- One long edge of a hood that slides 192 mm onto a chip tray. It guides the hood, carries it, and must keep it shut without added hardware.
- Datum: the hood's outer face, the tray's ledge, mid-length. The hood is 192 mm long.
- Tray side: the ledge is at 0. A groove above it is 7 mm high, its floor 11.5 mm in. A rail spans 7 to 12 mm up, its face 6.5 mm in.
- Near the trailing end the groove's floor has a hollow 2 mm deep, flat from 77 to 83 mm from the middle, with 10 mm radius flanks.
- The tray's end wall passes 17.5 mm in.
- The hood's top sits 27.5 mm up, locating at 16.5 mm in; a 17.5 mm end piece butts there too.
- Loads: 150 N from a leaning hand; a 5.5 N tray hanging from the shut hood, even on end.
- Dry rooms; 5,000 a year.

Guide and catch are one piece of maple, moulded to a channel section with straight grain along it. The tongue is 11 mm wide and 6.5 mm high, so it has 0.5 mm of play at its tip and in height. The 5.5 mm web and the 16.5 mm thick upper part stay 1 mm clear sideways, so only the tongue guides.

For the catch, a kerf 3 mm wide and 50 mm long frees the tongue's tail as a spring 2.5 mm thick. A 2 mm swell on it has an 8 degree ramp for shutting and a 35 degree flank for holding. Riding in bends the tail 1.5 mm, at about 40 MPa; maple breaks near 100. I estimate 12 N to free a hood with two such tails, about twice the tray's weight. That is to be tested.

The nose is ramped 1.5 mm over 3 mm, below the tongue and at the channel's mouth, and its corners are rounded so that it finds the groove.

The model, in FreeCAD:

```python
"""Skirt. Outer face at y = 0; the tongue points to +y. The nose, at +x, enters the groove first."""

import FreeCAD as App
import Part
from FreeCAD import Vector
from math import radians, tan

LENGTH = 192
WALL = 17.5  # 11/16 in planed strip
SIDE_H = 31
HIGH_H = 46
LEDGE_H = 19  # the cover runs on this step
RAIL_W, RAIL_H = 11, 5  # the rail keeps the cover down
NECK_W = 6  # wood behind the running groove
EDGE_R, CORNER_R = 1, 1.5
GROOVE_TOP = SIDE_H - RAIL_H
PLAY = 0.5  # of the tongues in their grooves, and over the rails and the high end
CLEAR = 1  # beside the rails and the high end: more than PLAY, so that only the tongues guide
SKIRT_T, SKIRT_H = WALL - CLEAR, HIGH_H + PLAY - LEDGE_H
WEB_T = SKIRT_T - RAIL_W
TONGUE_W, TONGUE_H = WALL - NECK_W - PLAY, GROOVE_TOP - LEDGE_H - PLAY
MOUTH_H = HIGH_H - SIDE_H
CHANNEL_TOP = SKIRT_H - MOUTH_H  # the rail runs between this and the tongue
LEAD_L = 3
LEAD_H = 1.5
KERF_W, KERF_L = 3, 50  # the grain runs along the tail, which gives 3.7 N/mm at the swell
SWELL_H, SWELL_TOP, SWELL_R, SWELL_FOOT_R = 2, 2, 2, 6
SHUT_ANGLE, HOLD_ANGLE = 8, 35
SWELL_X = 9 - LENGTH / 2
SWELL = [(SWELL_X - SWELL_H / tan(radians(HOLD_ANGLE)), TONGUE_W), (SWELL_X, TONGUE_W + SWELL_H),
         (SWELL_X + SWELL_TOP, TONGUE_W + SWELL_H), (SWELL_X + SWELL_TOP + SWELL_H / tan(radians(SHUT_ANGLE)), TONGUE_W)]
SKIRT_SECTION = [(0, 0), (TONGUE_W, 0), (TONGUE_W, TONGUE_H), (WEB_T, TONGUE_H), (WEB_T, CHANNEL_TOP),
                 (SKIRT_T, CHANNEL_TOP), (SKIRT_T, SKIRT_H), (0, SKIRT_H)]

nose = LENGTH / 2


def prism(points, direction):
    """Extrude the closed polygon through the points."""
    return Part.Face(Part.makePolygon(points + points[:1])).extrude(direction)


def fillet(shape, radius, points):
    """Round the edges that pass through the points."""
    vertices = [Part.Vertex(p) for p in points]
    edges = [e for e in shape.Edges if any(e.distToShape(v)[0] < 1e-4 for v in vertices)]
    return shape.makeFillet(radius, edges)


plan = Part.makeBox(LENGTH, SKIRT_T, SKIRT_H, Vector(-nose, 0, 0))
plan = fillet(plan, CORNER_R, [Vector(x, y, SKIRT_H / 2) for x, y in [(-nose, 0), (nose, 0), (nose, SKIRT_T)]])

tail_outline = [(-nose, TONGUE_W), (-nose, WEB_T), (SWELL[-1][0], WEB_T), *reversed(SWELL)]
tail = prism([Vector(x, y, 0) for x, y in tail_outline], Vector(0, 0, TONGUE_H))
tail = fillet(tail, SWELL_R, [Vector(x, y, TONGUE_H / 2) for x, y in SWELL[1:3]])
tail = fillet(tail, SWELL_FOOT_R, [Vector(*SWELL[0], TONGUE_H / 2)])

kerf_x = -nose + KERF_L - KERF_W / 2  # centre of the round end
kerf_start = Vector(kerf_x, WEB_T, 0)
kerf_end = Vector(kerf_x, WEB_T + KERF_W, 0)
kerf_sides = Part.makePolygon([kerf_end, Vector(-nose, WEB_T + KERF_W, 0), Vector(-nose, WEB_T, 0), kerf_start])
kerf_round = Part.Arc(kerf_start, Vector(-nose + KERF_L, WEB_T + KERF_W / 2, 0), kerf_end).toShape()
kerf = Part.Face(Part.Wire([kerf_sides, kerf_round])).extrude(Vector(0, 0, TONGUE_H))

# flared mouth for the rail
mouth = prism([Vector(nose - LEAD_L, WEB_T, TONGUE_H), Vector(nose, WEB_T, TONGUE_H - LEAD_H),
               Vector(nose, WEB_T, CHANNEL_TOP + LEAD_H), Vector(nose - LEAD_L, WEB_T, CHANNEL_TOP)],
              Vector(0, RAIL_W, 0))

# ramp onto the ledge
ramp = prism([Vector(nose - LEAD_L, 0, 0), Vector(nose, 0, 0), Vector(nose, 0, LEAD_H)], Vector(0, SKIRT_T, 0))

skirt = prism([Vector(-nose, y, z) for y, z in SKIRT_SECTION], Vector(LENGTH, 0, 0))
skirt = fillet(skirt, EDGE_R, [Vector(0, 0, 0)])
skirt = fillet(skirt, CORNER_R, [Vector(nose, TONGUE_W, TONGUE_H / 2)])
skirt = skirt.common(plan).fuse(tail).removeSplitter()
skirt = skirt.cut(kerf).cut(mouth).cut(ramp).removeSplitter()

result = skirt
Part.show(result)
```
